Everything on a 65 kg delta robot hangs from this part, 40 a year. Three drives sit below it, 120° apart. For each, x runs outward from the centre and y sideways:
- a bracket, 165 x 25, centred at (220, -82.5): M8 screws at x 152, 172, 225, 290; 6 mm dowels at 192 and 248;
- a gasketed cover, x 115 to 325, y -70 to -430: M4 screws at x 122 and 318, y -90, -205, -320, -400;
- two heat bars, M6 at x 168.5 and 271.5, y -213 and -257;
- a hanger above at (325, -234): 25 mm spigot 3 long, M12.

A hexagonal wiring hood, 400 across flats, stands on top with twelve M4 screws; leads pass down to each drive at (151, -107), air and the valve's lead at the centre. On the plate's own x and y, from its centre, the drives point to 60°, 180° and 300°. There a brake board stands under the hood on four M3 spacers, at x -75 and 35, y 75 and 135, and four M4 screws take the earth wires of supply, frame, hood and lid, at (100, -60), (330, -20), (40, -135) and (30, -95). An air valve and a regulator hang below on two M3 screws each, at (75, 21) and (75, 69), and at (-66, -22) and (-66, 22), counted as for the drive at 60°. A shoulder gives 235 N m, and 1,010 N m when an arm hits its stop. The drives' 140 W leave through this part.

One flat plate does four jobs: it aligns the drives, seals their covers, carries the hood and spreads heat. Ground 6061 tooling plate, 20 mm thick, arrives flat enough for brackets and gaskets and conducts well. At 40 a year it is routed; a casting would need a pattern and still have to be machined.

The stop load decides the thickness. If a strip 200 mm wide takes the 1,010 N m, it sees 1,010,000 / (200 x 20² / 6) = 76 MPa, well below the alloy's yield.

The outline follows the drives: three wings 210 wide, with 30 mm radius ears round the hangers and 12 mm fillets where they meet. Bracket screws are sunk from above, so the hood's floor stays clear. The hangers' M12 screws are countersunk from below, and 25 mm recesses centre their spigots. Lead holes are 22 mm with both rims chamfered; the middle one is 50.

The model, in CadQuery:

```python
"""Robot base."""

from math import cos, hypot, radians, sin, tan
import cadquery as cq

PITCH = {3: 0.5, 4: 0.7, 5: 0.8, 6: 1, 8: 1.25, 10: 1.5, 12: 1.75, 24: 3}
CORE = {3: 2.5, 4: 3.3, 5: 4.2, 6: 5, 8: 6.8, 10: 8.5, 12: 10.2, 24: 21}
CLEAR = {3: 3.4, 4: 4.5, 5: 5.5, 6: 6.6, 8: 9, 10: 11, 12: 13.5, 24: 26}
SINK = {5: 11.2, 6: 13.4, 10: 22.4, 12: 26.9}  # heads to ISO 10642
LEAD = 0.5  # lead-in chamfer of seats and spigots
BAR_ASIDE = 165
HANGER_AT = 365
AZIMUTHS = (180, 300, 60)
SHOULDER_R = 220
OUTPUT_Z = 48
BRACKET_Z = 70
BRACKET_T = 25
END_Z = 430
REDUCER_L = 132
MOTOR = 80
MOTOR_Z = OUTPUT_Z + REDUCER_L
HEAT_BAR = (20, 110, 70)
HEAT_BAR_Z = MOTOR_Z + 55
HEAT_BAR_SCREWS = 22
HEAT_GAP = 1.5
HEAT_BAR_X = MOTOR / 2 + HEAT_GAP + HEAT_BAR[0] / 2
HOUSING_R = 85
COVER_FLANGE = 20
COVER_SCREWS, CAP_SCREW, COVER_SCREW_AT = (90, 205, 320), 400, HOUSING_R + 13
BRACKET_SCREWS = (-68, -48, 5, 70)
BRACKET_DOWELS = (-28, 28)
PLATE_T = 20
NOTCH_R = 240
EAR_R = 30
PLATE_FILLET = 12
CENTRE_HOLE = 50
HANGER_PILOT = (25, 3)


def turned(point, angle):
    """The point turned about the origin."""
    (x, y), a = point, radians(angle)
    return (x * cos(a) - y * sin(a), x * sin(a) + y * cos(a))


HANGER_XY = turned((HANGER_AT, BAR_ASIDE), -AZIMUTHS[2])  # in the frame of a drive
CABLE_HOLE, CABLE_XY, PLATE_BORE, PLATE_THREAD = 22, (151, -107), (15, 8.6), 12
HOOD_SCREW = (212, 95)
HOOD_WALLS = [30 + 60 * k for k in range(6)]
BOARD_AT = (-20, 105)
BOARD_HOLES = (110, 60)
VALVE_AT = (75, 45)
VALVE_SCREWS = 24
REGULATOR_AT = (-66, 0)
REGULATOR_SCREWS = 22
EARTHS = [(100, -60), (330, -20), (40, -135), (30, -95)]


def tap(d, depth):
    """A blind thread, drilled three pitches deeper: sizes for cboreHole."""
    return CORE[d], d, depth, depth + 3 * PITCH[d]


def from_below(points):
    """Places on the underside, whose workplane has y reversed."""
    return [(x, -y) for x, y in points]


def thrice(points):
    return [turned(p, a) for a in AZIMUTHS for p in points]


def in_drive(point, k=2):
    return turned(point, AZIMUTHS[k])


WING = (SHOULDER_R - HOUSING_R - COVER_FLANGE, SHOULDER_R + HOUSING_R + COVER_FLANGE)
BRACKET_MID = BRACKET_Z + BRACKET_T / 2
PLATE_SCREWS = thrice([(SHOULDER_R + x, -BRACKET_MID) for x in BRACKET_SCREWS])
PLATE_DOWELS = thrice([(SHOULDER_R + x, -BRACKET_MID) for x in BRACKET_DOWELS])
PLATE_COVERS = thrice([(SHOULDER_R + s * COVER_SCREW_AT, -z) for s in (-1, 1) for z in (*COVER_SCREWS, CAP_SCREW)])
PLATE_BARS = thrice([(SHOULDER_R + s * HEAT_BAR_X, k * HEAT_BAR_SCREWS - HEAT_BAR_Z) for s in (-1, 1) for k in (-1, 1)])
PLATE_HANGERS, PLATE_CABLES = thrice([HANGER_XY]), thrice([CABLE_XY])
PLATE_HOOD = [turned((HOOD_SCREW[0], s * HOOD_SCREW[1]), a) for a in HOOD_WALLS for s in (-1, 1)]
BOARD_SCREWS = [(i * BOARD_HOLES[0] / 2, j * BOARD_HOLES[1] / 2) for i in (-1, 1) for j in (-1, 1)]
PLATE_BOARD = [(BOARD_AT[0] + x, BOARD_AT[1] + y) for x, y in BOARD_SCREWS]
PLATE_VALVE = [in_drive((x, y + s * apart)) for (x, y), apart in ((VALVE_AT, VALVE_SCREWS), (REGULATOR_AT, REGULATOR_SCREWS)) for s in (-1, 1)]


def base_plate():
    meets = (NOTCH_R + WING[0] / 2) * tan(radians(30)) + WING[0] * cos(radians(30))  # where the notch runs into the next wing
    outline = thrice([(WING[0], -END_Z), (WING[1], -END_Z), (WING[1], -BRACKET_Z), (NOTCH_R, -BRACKET_Z), (NOTCH_R, meets)])
    ears = cq.Workplane("XY").pushPoints(PLATE_HANGERS).circle(EAR_R).extrude(PLATE_T)
    inner = thrice([(NOTCH_R, -BRACKET_Z), (NOTCH_R, meets), *[(WING[1], HANGER_XY[1] + s * EAR_R) for s in (-1, 1)]])
    return (
        cq.Workplane("XY")
        .polyline(outline)
        .close()
        .extrude(PLATE_T)
        .union(ears)
        .edges("|Z")
        .filter(lambda e: min(hypot(e.Center().x - x, e.Center().y - y) for x, y in inner) < 1)
        .fillet(PLATE_FILLET)
    )


plate = (
    base_plate()
    .faces(">Z")
    .workplane(origin=(0, 0, 0))
    .hole(CENTRE_HOLE)  # for the air tube and the valve's lead
    .pushPoints(PLATE_CABLES)
    .cskHole(CABLE_HOLE, CABLE_HOLE + 2, 90)
    .pushPoints(PLATE_SCREWS)
    .cboreHole(CLEAR[8], *PLATE_BORE)
    .pushPoints(PLATE_DOWELS)
    .hole(6)
    .pushPoints(PLATE_BARS)
    .hole(CLEAR[6])
    .pushPoints(PLATE_HANGERS)
    .hole(HANGER_PILOT[0], HANGER_PILOT[1] + 1)
    .pushPoints(PLATE_HOOD + EARTHS)
    .cboreHole(*tap(4, PLATE_THREAD))
    .pushPoints(PLATE_BOARD)
    .cboreHole(*tap(3, PLATE_THREAD - 4))
    .faces(">Z")
    .edges("%CIRCLE")
    .filter(lambda e: abs(e.radius() - HANGER_PILOT[0] / 2) < 0.01)
    .chamfer(LEAD)
)

result = (
    plate.faces("<Z")
    .workplane(origin=(0, 0, 0))
    .pushPoints(from_below(PLATE_HANGERS))
    .cskHole(CLEAR[12], SINK[12], 90)
    .pushPoints(from_below(PLATE_CABLES))
    .cskHole(CABLE_HOLE, CABLE_HOLE + 2, 90)
    .pushPoints(from_below(PLATE_COVERS))
    .cboreHole(*tap(4, PLATE_THREAD))
    .pushPoints(from_below(PLATE_VALVE))
    .cboreHole(*tap(3, PLATE_THREAD))
)
```
